A spraying drone of 39 kg, fully loaded, stands on two level tubes. Each tube needs something soft near both ends, to take the knock of landing and keep metal off the ground. That makes 4,000 pieces a year.

- The tube is 18 mm outside and 444 mm long. Distances are from its middle.
- Leg fittings round the tube, 12.8 mm in radius, end 78 mm out. They must stay at least 3 mm clear of flat ground.
- The load is about 96 N on each piece at rest, and more on landing.
- Stony tracks, mud, wet crops and daily rinsing.
- Mechanics replace worn ones in the field, without tools or glue.

A plain sleeve does the job, so it is cut from foam tube and needs no mould. It wears, and a length of stock is the cheapest thing to replace.

The bore is 17 mm on an 18 mm tube. The foam stretches by 0.5 mm a side and grips by itself, so it is pushed on by hand.

An outside diameter of 35 mm holds the tube's axis 17.5 mm above the ground. The leg fittings then clear it by 17.5 − 12.8 = 4.7 mm, which leaves 1.7 mm for the foam to sink before the 3 mm limit. Sunk that far, it rests on a strip about 15 mm wide. The foam is pushed on until it stands 3 mm past the tube's end, so 82 mm of its length of 85 mm is under the tube. The pressure is 96 / (82 × 15) = 0.078 MPa, and the foam's grade has to be chosen for that. A hard landing can still touch the fittings down for a moment.

CAD program (FreeCAD, mm):

```python
"""Skid foam. Its axis is z, and z = 0 is one end of the foam, not the tube's middle."""

import FreeCAD as App
import Part
from FreeCAD import Vector

FOAM_D = 35
FOAM_BORE = 17
FOAM_L = 85

d = FOAM_D
bore = FOAM_BORE
length = FOAM_L

result = Part.makeCylinder(d / 2, length).cut(Part.makeCylinder(bore / 2, length))
Part.show(result)
```
